Laboratory staff reach the cartridges of our benchtop water purifier through its left side. Design the door panel that closes this side, 500 a year. It lifts right off, without tools.

Heights are above the bench, x from the cabinet's centre, y from the front cover's rear edge. The outside must run flush with that cover: upright at x 160 up to height 268, then curving in at radius 1650 until it leans 7° at height 469. The top cover's edge starts at 470.5. The rear panel's outer face is at y 348, and the top cover runs on to y 360.

Four magnets, 6 mm across and 3 mm thick, sit between door and chassis at y 50 and 300. The steel they meet is upright at x 154, height 22, and leans 6.5° at x 143.4, height 454. Together they hold with up to 40 N (estimate). A batten inside, its underside at height 30, carries the door's weight.

The surface is wiped with 70% ethanol.

The panel has to continue the cabinet's side and come away by hand. Its curve runs in one direction only, so flat ABS sheet can be cut on a router and bent hot over a simple form. At 500 a year that avoids a moulding tool of this size. A laser would char the edge and give off hydrogen cyanide.

The wall is 3 mm. The steel faces lie 6 mm inside the outer surface and the magnets take 3 mm of that, so this thickness brings the door flush.

The section is upright to height 268 and then follows the 1650 mm radius to the 7° lean. The lower edge is 5 mm above the bench, and the upper edge stops about 1.5 mm below the top cover. In depth the panel is 359 mm, with a 1 mm seam at the front.

At the rear it stands 12 mm past the rear panel. Fingers hook behind that edge and peel the magnets off, so the face needs no handle or hole to collect dirt. Magnets and batten are glued on, which leaves the outside unbroken.

The part in FreeCAD (millimetres):

```python
"""Door.

Drawn at +x; half a turn about the vertical brings it to the cabinet's left side.
y = 0 is its rear edge, which is y 360 in the brief, and y here runs toward the front. z is the height above the bench.
"""

import FreeCAD as App
import Part
from FreeCAD import Vector
from math import cos, radians, sin

HALF = 160
DEPTH = 490
SKIRT = 5
BOW_R, LEAN, SEAM_Y, SEAM_Z, SEAM = 1650, 7, 130, 469, 1
KNEE_Z = SEAM_Z - BOW_R * sin(radians(LEAN))
WALL = 3
Y = Vector(0, 1, 0)


def bow_point(radius, angle):
    a = radians(angle)
    return Vector(HALF - BOW_R + radius * cos(a), 0, KNEE_Z + radius * sin(a))


def strip(thickness):
    """The door's section: the outer face from foot to top, and the inner face that thickness inside it."""
    inner_r = BOW_R - thickness
    foot = Vector(HALF, 0, SKIRT)
    inner_foot = Vector(HALF - thickness, 0, SKIRT)
    knee, middle, top = [bow_point(BOW_R, a) for a in (0, LEAN / 2, LEAN)]
    inner_knee, inner_middle, inner_top = [bow_point(inner_r, a) for a in (0, LEAN / 2, LEAN)]
    edges = [
        Part.LineSegment(foot, knee).toShape(),
        Part.Arc(knee, middle, top).toShape(),
        Part.LineSegment(top, inner_top).toShape(),
        Part.Arc(inner_top, inner_middle, inner_knee).toShape(),
        Part.LineSegment(inner_knee, inner_foot).toShape(),
        Part.LineSegment(inner_foot, foot).toShape(),
    ]
    return Part.Face(Part.Wire(edges))


def make_door():
    return strip(WALL).extrude(Y * (DEPTH - SEAM_Y - SEAM))


result = make_door()
Part.show(result)
```
